The rear face of a robot's tail box, with its controls. Datum: x from the centre, y rearward, z from the ground.

The box's steel sides have inner faces at x ±374.5 up to z 397, then lean in to x ±338 at z 435. Their rear edges run through (y 444, z 45), (587, 260) and (502, 435); stay just inside them.

Controls for 22 mm holes, at (x, z): (235, 350), (−235, 350), (−295, 350), (−295, 305), (285, 305), and a coupling at (105, 150). A charging block at (0, 205) has a 28 mm boss and M5 screws at x ±50.

The box slides on from behind, past the arm's base: a plate reaching y 552 within x ±40 at z 339 to 359, which widens to x ±80 at y 520, and a 200 mm round flange centred at y 446, z 358 to 374. From the flange a 152 mm round column rises past the box's top. A cover, bedded on the panel with liquid gasket, closes the opening round the base; its edge crosses z 326 at x ±84 to ±89. A scanner, 110 mm wide, pokes through up to z 132.

Hand forces, wiping with disinfectant. 50 a year.

The sides' edges ask for two flat faces that meet at z 260, so one sheet with one bend of about 59° makes the panel. DC01 steel, 1.5 mm thick, welds to the steel sides, and the bend stiffens it against pushes on the controls. Inner bend radius is 3 mm.

It is 748.8 mm wide, 0.1 mm short of each side for fitting, and sits about 2 mm in from their rear edges. Its top corners are cut to follow the lean of the sides.

Two notches let the box slide on. The upper one is 160 mm wide and open from z 326 upward, for the arm's base. The lower one is 118 mm wide and open below z 140, which leaves 4 mm on each side of the scanner.

The cover sets the upper notch's width. At the two lower corners the cover's edge lies at x ±84 to ±89, and its gasket needs steel there. A notch 178 mm wide would reach x ±89 and leave that edge hanging over the opening, so disinfectant could run in. At 160 mm the steel reaches 4 mm further in than the cover's edge. The arm's plate is 122 mm wide where it passes the panel, and keeps 19 mm on each side.

Control holes are 22.4 mm and the charging boss gets 30 mm. Hands work here, so the cut edges are rounded to 0.4 mm, which also helps the coating to hold.

The model, in build123d:

```python
"""Back panel."""

from collections import Counter, namedtuple
from math import atan2, copysign, cos, degrees, dist, pi, radians, sin, tan
from build123d import *

CLEAR = {3: 3.4, 4: 4.5, 5: 5.5, 6: 6.6, 8: 9, 10: 11}
EDGE_BREAK = 0.4  # the round on the panel's cut edges
REAR_NOTCH = (118, 140)
HOOD_T, HOOD_R, HOOD_X, HOOD_TOP_X, HOOD_Z = 1.5, 3, 376, 338, 435.5
HOOD_SIDE = ((444, 45), (587, 260), (502, HOOD_Z), (280, HOOD_Z), (185, 200), (185, 45))  # in y and z
HOOD_SHOULDER_Z = 397
DOOR_NOTCH = (160, 326)  # its width leaves steel under the cover's gasket, which crosses z 326 at x 84 to 89
PANEL_HOLE = 22.4
ISOLATOR_AT, RESET_AT, RELEASE_AT, CONTACTS_AT, DRAIN_AT = (235, 350), (-235, 350), (-295, 350), (0, 205), (105, 150)  # on the back panel, in x and z
SELECTOR_AT = (-295, 305)
HANDLE_AT = (285, 305)
TOP_Z = HOOD_Z - HOOD_T


def outline(points, plane=Plane.XY):
    with BuildSketch(plane) as sketch:
        with BuildLine():
            Polyline(*points, close=True)
        make_face()
    return sketch.sketch


def barrel(d, z0, z1, plane=Plane.XY, at=(0, 0)):
    return Solid.make_cylinder(d / 2, z1 - z0, Plane(plane.from_local_coords((*at, z0)), plane.x_dir, plane.z_dir))


def block(x0, x1, y0, y1, z0, z1, plane=Plane.XY):
    return Solid.make_box(x1 - x0, y1 - y0, z1 - z0, plane.shift_origin(plane.from_local_coords((x0, y0, 0))).offset(z0))


def cut(*solids):
    add(list(solids), mode=Mode.SUBTRACT)


def rounded_path(points, radius):
    """The middle line of a bent sheet, as (start, heading, steps); a step is a length, or (radius, angle to the left)."""
    ways = [atan2(b[1] - a[1], b[0] - a[0]) for a, b in zip(points, points[1:])]
    turns = [(b - a + pi) % (2 * pi) - pi for a, b in zip(ways, ways[1:])]
    backs = [0, *(radius * tan(abs(t) / 2) for t in turns), 0]
    steps = []
    for k, (a, b) in enumerate(zip(points, points[1:])):
        steps += [dist(a, b) - backs[k] - backs[k + 1], *([(radius, degrees(turns[k]))] if k < len(turns) else [])]
    return points[0], degrees(ways[0]), steps


def walk(path):
    """Each step of a path with the point and heading at its start, and last of all its end."""
    (x, y), heading, steps = path
    for step in (*steps, None):
        yield (x, y), heading, step
        h = radians(heading)
        if isinstance(step, tuple):
            r, e = copysign(step[0], step[1]), h + radians(step[1])
            x, y, heading = x + r * (sin(e) - sin(h)), y - r * (cos(e) - cos(h)), heading + step[1]
        elif step:
            x, y = x + step * cos(h), y + step * sin(h)


def bent_section(path, thick, plane):
    stops = list(walk(path))
    with BuildSketch(plane) as sketch:
        with BuildLine():
            rails = [[Vector(p) + Vector(-sin(radians(h)), cos(radians(h))) * side * thick / 2 for p, h, _ in stops] for side in (1, -1)]
            for rail in rails:
                for a, b, (_, h, step) in zip(rail, rail[1:], stops):
                    TangentArc(a, b, tangent=(cos(radians(h)), sin(radians(h)))) if isinstance(step, tuple) else Line(a, b)
            Line(rails[0][0], rails[1][0])
            Line(rails[0][-1], rails[1][-1])
        make_face()
    return sketch.sketch


Bent = namedtuple("Bent", "path thick plane")


def bent(points, thick, radius, plane):
    return Bent(rounded_path(points, radius + thick / 2), thick, plane)


def fold(sheet, half_length):
    extrude(bent_section(*sheet), half_length, both=True)


def trim(points, plane):
    """Keeps what lies within an outline, seen along the plane's normal."""
    extrude(outline(points, plane), 700, both=True, mode=Mode.INTERSECT)


def break_edges(part, thick):
    """Rounds the edges where a sheet's two sides meet its cut faces."""
    sides = [f for f in part.faces() if f.area > 0.7 * thick * sum(e.length for e in f.edges())]
    fillet([e for e, count in Counter(e for f in sides for e in f.edges()).items() if count == 1], EDGE_BREAK)


def mirrored(points):
    """An outline from its +x half."""
    return [*points, *[(-x, y) for x, y in points[::-1] if x]]


def back_y(z):
    """The rear box's back at the height z."""
    (y0, z0), (y1, z1) = HOOD_SIDE[:2] if z < HOOD_SIDE[1][1] else HOOD_SIDE[1:3]
    return y0 + (y1 - y0) * (z - z0) / (z1 - z0)


PANEL_IN = 3
PANEL = bent([(back_y(z) - PANEL_IN, z) for z in (HOOD_SIDE[0][1] + 1, HOOD_SIDE[1][1], TOP_Z - 0.4)], HOOD_T, HOOD_R, Plane.YZ)


def on_panel(x, z):
    """A place on the back panel's outside; its z points out."""
    slope = back_y(z + 1) - back_y(z)
    return Plane((x, back_y(z) - PANEL_IN, z), (1, 0, 0), (0, 1, -slope)).offset(HOOD_T / 2)


inner = HOOD_X - HOOD_T - 0.1
with BuildPart() as part:
    fold(PANEL, 400)
    trim(mirrored([(inner, 0), (inner, HOOD_SHOULDER_Z - 2), (HOOD_TOP_X - 6, HOOD_Z + 4)]), Plane.XZ)
    cut(block(-DOOR_NOTCH[0] / 2, DOOR_NOTCH[0] / 2, -200, 0, -5, 5, on_panel(0, DOOR_NOTCH[1])), block(-REAR_NOTCH[0] / 2, REAR_NOTCH[0] / 2, 0, 200, -5, 5, on_panel(0, REAR_NOTCH[1])))
    cut(*[barrel(PANEL_HOLE, -5, 5, on_panel(*at)) for at in (ISOLATOR_AT, RESET_AT, RELEASE_AT, SELECTOR_AT, HANDLE_AT, DRAIN_AT)], barrel(30, -5, 5, on_panel(*CONTACTS_AT)))
    cut(*[barrel(CLEAR[5], -5, 5, on_panel(*CONTACTS_AT), (x, 0)) for x in (-50, 50)])
    break_edges(part, HOOD_T)

result = part.part
```
